A gearmotor's 3 mm D-shaft, 2.5 mm across its flat, drives a 49-tooth acetal gear through this part, at up to 650 rpm and 0.073 N m. The gear has module 0.5, a 20 degree pressure angle and a 3.3 mm face; it runs 16.5 mm from the shaft, with its middle plane 6.0 mm from the motor's front plate. From that same plate, the shaft's flat begins at 1.2 mm and a bearing on the shaft's tip at 8.1 mm. The part is pushed on after the motor is seated, so the force must stay near 100 N, and it runs dry in a closed case. Yearly need: 10,000.

The centres fix the teeth: 33 mm / 0.5 = 66 in all, so this gear has 17. That is just about enough to avoid undercut. I mould it in acetal, which runs dry against its partner. Each tooth is thinned by 0.06 mm so that moulding scatter cannot jam the mesh.

The face is 3.5 mm, slightly wider than the partner's. A 5.4 mm hub carries on toward the motor and stops where the shaft's flat ends, which sets the position without a gauge. With 6.2 mm on the flat past the lead-in, the bore sees about 73 / (½ × 1.12² × 6.2) = 19 MPa.

A slit opposite the flat lets the bore give. It runs right through the hub's wall, but under the teeth it stops 2.5 mm from the centre and leaves a closed ring of about 1.1 mm under the teeth, so they stay round. That ring is stiff. I therefore make the bore only 0.03 mm smaller than the shaft, to keep the push near 100 N; the flat carries the torque and the bearing shuts the pinion in.

The part in FreeCAD (millimetres):

```python
"""Pinion. z runs along the shaft, away from the motor, from the middle of the teeth, which is 6 mm from the motor's front plate."""

import math
import FreeCAD as App
import Part
from FreeCAD import Vector

SIDES = (-1, 1)
LEAD_IN = 0.3
SHAFT_D = 3
SHAFT_FLAT = 2.5
PINION_GRIP = 0.03  # light, as its ring of teeth is closed and it is pressed onto the seated motor
SLIT = 1
MODULE = 0.5
PINION_TEETH = 17
PRESSURE_ANGLE = 20
THINNED = 0.06
GEAR_Z = 6
PINION_FACE, PINION_HUB_D = 3.5, 5.4
MOTOR_FLAT_Z = 1.2  # where the shaft's flat ends, and the pinion's hub stops


def polar(r, angle):
    return Vector(r * math.cos(math.radians(angle)), r * math.sin(math.radians(angle)), 0)


def d_prism(d, z0, z1, draft=0):
    """A D-shaft's section, grown or shrunk to that diameter, flat toward +y, drawn from z0 up to z1, its walls leaning in by the draft."""
    r, flat, height = d / 2, SHAFT_FLAT - SHAFT_D + d / 2, z1 - z0
    lean = height * math.tan(math.radians(draft))
    if draft:
        body = Part.makeCone(r, r - lean, height, Vector(0, 0, z0))
    else:
        body = Part.makeCylinder(r, height, Vector(0, 0, z0))
    side = Part.makePolygon([
        Vector(-d, -d, z0),
        Vector(-d, flat, z0),
        Vector(-d, flat - lean, z1),
        Vector(-d, -d, z1),
        Vector(-d, -d, z0),
    ])
    return body.common(Part.Face(side).extrude(Vector(2 * d, 0, 0)))


def d_bore(z0, z1, grip):
    """The press bore for a 3 mm D-shaft. Its lead-in at z0 leaves a land for the shaft's shoulder."""
    bore = d_prism(SHAFT_D - grip, z0, z1)
    lead_in = d_prism(SHAFT_D - grip + LEAD_IN, z0, z0 + 4 * LEAD_IN / 3, 25)
    return bore.fuse(lead_in).removeSplitter()


def gear_outline(teeth):
    """Involute teeth, the first on +x; each flank is the arc through three points of its involute."""
    pitch = MODULE * teeth / 2
    base, tip, root = pitch * math.cos(math.radians(PRESSURE_ANGLE)), pitch + MODULE, pitch - 1.25 * MODULE
    involute = lambda r: math.tan(math.acos(base / r)) - math.acos(base / r)
    half = lambda r: math.degrees((math.pi * MODULE / 2 - THINNED) / (2 * pitch) + involute(pitch) - involute(max(r, base)))
    start = max(base, root)
    radii = (start, (start + tip) / 2, tip)
    edges = []
    for k in range(teeth):
        at = 360 * k / teeth
        for s in SIDES:
            edges.append(Part.Arc(*[polar(r, at + s * half(r)) for r in radii]).toShape())
            if start > root:
                edges.append(Part.makeLine(polar(root, at + s * half(root)), polar(start, at + s * half(start))))
        edges.append(Part.makeLine(polar(tip, at - half(tip)), polar(tip, at + half(tip))))
        edges.append(Part.makeLine(polar(root, at + half(root)), polar(root, at + 360 / teeth - half(root))))
    return Part.Face(Part.Wire(Part.sortEdges(edges)[0]))


reach, end = PINION_FACE / 2, GEAR_Z - MOTOR_FLAT_Z

pinion = gear_outline(PINION_TEETH).extrude(Vector(0, 0, PINION_FACE))
pinion.translate(Vector(0, 0, -reach))
hub = Part.makeCone(PINION_HUB_D / 2 - 0.05, PINION_HUB_D / 2, end - reach, Vector(0, 0, -end))
pinion = pinion.fuse(hub).removeSplitter()

points = [(-SLIT / 2, 0), (-SLIT / 2, -1.6), (-0.8, -2.5), (0.8, -2.5), (SLIT / 2, -1.6), (SLIT / 2, 0)]
outline = Part.makePolygon([Vector(x, y, -end) for x, y in points + points[:1]])
pinion = pinion.cut(Part.Face(outline).extrude(Vector(0, 0, 2 * end)))
pinion = pinion.cut(Part.makeBox(1.6, PINION_HUB_D - 2.4, end - reach, Vector(-0.8, -PINION_HUB_D, -end)))
pinion = pinion.cut(d_bore(-end, reach, PINION_GRIP))

result = pinion.removeSplitter()
Part.show(result)
```
